- Holds the moving end of a coiled steel pressure tube beside a waterjet nozzle that slides 200 forward.
- Datum: the nozzle's level axis; forward distances from its tip.
- Looking forward, it sits on the right side of the nozzle's 40 square block, 82 to 150 behind the tip. Two M6 threads, 13 deep, lie there at 94, 10 above and 10 below the axis.
- The tube's clamp has an M12 stud 18 long and holds the tube 30 off its foot. The tube must lie 158 behind the tip, 114 out from the block's side and 30 above the axis, with the stud parallel to the axis.
- Between them stands a fixed plate, 72 to 84 out. Near 130 behind the tip its edge is 33 above the axis, and it falls away forward.
- The coil pulls or pushes with 58 N along the axis.
- Wet slurry. 60 a year.

The clamp needs a face square to the nozzle, while the block offers one along it. One 90° bend gives both, so the arm is laser cut from 6 mm 304 and folded once with a 12 inside radius.

The leg's rear face lies 128 behind the tip, and the clamp's 30 brings the tube to 158. The leg cannot go straight across, because the fixed plate is in the way. It climbs, passes almost 9 above that plate's edge, and drops on the far side to the 13.5 hole for the stud. Forward travel only increases the gap.

The 58 N acts 108 out from the foot. On a 40 wide, 6 thick section that is 58 × 108 / 240 = 26 MPa, low enough for a load that reverses with every stroke. The stud's 18 length leaves 12 behind the sheet for a full nut.

The part in build123d (millimetres):

```python
"""Coil arm. Its foot lies on the nozzle's block, and its leg reaches over the fixed plate with the coil's moving clamp. x runs back along the nozzle, with the tip at -658; y runs down from its axis, and z out from the block's side."""

import math
from build123d import *

CHEEK_T = 12
CHEEK_X = 92
JET_Z = -125
JET_TIP = -658
JET_INLET = 158
COIL_Z = -150
COIL_LEG = 55
SHORT_POST = 30
CLEAR = {3: 3.4, 4: 4.5, 5: 5.5, 6: 6.6, 8: 9, 10: 11, 12: 13.5, 16: 17.5, 20: 22, 24: 26}
ORIGIN = (0, 0)


def across(axis, level):
    return {"X": Plane.YZ.offset(level), "Y": Plane.XZ.offset(-level), "Z": Plane.XY.offset(level)}[axis[-1]]


def oblong(u0, u1, v0, v1, r=0):
    return [(u, v, r) for u, v in ((u0 + r, v0 + r), (u1 - r, v0 + r), (u1 - r, v1 - r), (u0 + r, v1 - r))]


def disc(d, at=ORIGIN):
    return [(*at, d / 2)]


def rim(circles, grow=0):
    """A closed line that runs anticlockwise round circles (u, v, r) like a belt. r is negative in a hollow and 0 at a sharp corner."""
    circles = [(Vector(c[0], c[1]), (c[2] if len(c) > 2 else 0) + grow) for c in circles]
    if len(circles) == 1:
        return Wire.make_circle(circles[0][1], Plane(circles[0][0]))
    spans = []
    for (a, ra), (b, rb) in zip(circles, circles[1:] + circles[:1]):
        out = math.atan2((b - a).Y, (b - a).X) - math.acos((ra - rb) / (b - a).length)
        normal = Vector(math.cos(out), math.sin(out))
        spans.append((a + normal * ra, b + normal * rb, Vector(-normal.Y, normal.X)))
    edges = []
    for (start, end, heading), following in zip(spans, spans[1:] + spans[:1]):
        edges.append(Edge.make_line(start, end))
        if (following[0] - end).length > 1e-6:
            edges.append(Edge.make_tangent_arc(end, heading, following[0]))
    return Wire(edges)


def shape(circles, *holes):
    """A flat face inside one rim, less the holes."""
    return Face(rim(circles), [rim(h) for h in holes])


def joined(first, *others):
    return first.fuse(*others).clean()


FEATURES = []


def note(kind, **sizes):
    FEATURES.append(dict(kind=kind, **sizes))


def allowance(angle, r, t):
    return math.radians(abs(angle)) * (r + t * (0.38 if r <= t else 0.43 if r <= 3 * t else 0.5))


def folded(face, t, bends):
    """A blank bent along lines of constant x: (x where the bend starts, angle, inside radius), x rising. What lies before the first stays flat."""
    note("sheet", face=face, t=t, bends=bends)
    box, place, solids = face.bounding_box(), Location(), []
    strip = lambda a, b: (face & shape(oblong(a, b, box.min.Y - 1, box.max.Y + 1))).faces()
    x = box.min.X - 1
    for start, angle, r in [*bends, (box.max.X + 1, 0, 0)]:
        if min(start, box.max.X) - max(x, box.min.X) > 1e-6:
            solids += [place * Solid.extrude(f, (0, 0, t)) for f in strip(x, start)]
        if angle:
            x, hinge = start + allowance(angle, r, t), Vector(start, 0, t + r if angle > 0 else -r)
            for zone in (f.bounding_box() for f in strip(start, x)):
                solids.append(place * Solid.revolve(across("X", start) * shape(oblong(zone.min.Y, zone.max.Y, 0, t)), abs(angle), Axis(hinge, (0, -angle, 0))))
            place = place * Pos(hinge) * Rot(0, -angle, 0) * Pos(-hinge) * Pos(start - x, 0, 0)
    return joined(*solids) if len(solids) > 1 else solids[0]


def holes(points, d):
    return [disc(d, p) for p in points]


COIL_X, INLET_Y = -CHEEK_X - CHEEK_T - SHORT_POST, JET_TIP + JET_INLET  # the line of the coil's two legs, and the plane of its moving end
JET_SCREWS = [JET_TIP + 96, JET_TIP + 136]
JET_SIDE, JET_ARM_T = 40, 6
COIL_ARM_Y, COIL_ARM_SCREWS = INLET_Y - SHORT_POST, [(JET_SCREWS[0] - 2, JET_Z + s * 10) for s in (1, -1)]

t, r, w = JET_ARM_T, 12, JET_SIDE / 2
bend, (post, crest) = COIL_ARM_Y - t - r, (JET_Z - COIL_Z - COIL_LEG, -58)
flat = lambda x: bend + allowance(90, r, t) - x - w - r - t
front = COIL_ARM_SCREWS[0][0] - 8
outline = [(front, 4 - w, 4), (flat(-44), -w - 8, -8), (flat(-76), crest, 14), (flat(COIL_X), crest, 14), (flat(COIL_X), post, 14), (flat(-108), -34, -8), (flat(-88), -34, -8), (flat(-56), w - 14, 14), (front, w - 4, 4)]
with BuildPart() as part:
    add(folded(shape(outline, *holes([(y, JET_Z - z) for y, z in COIL_ARM_SCREWS], CLEAR[6]), disc(CLEAR[12], (flat(COIL_X), post))), t, [(bend, 90, r)]))

result = part.part
```
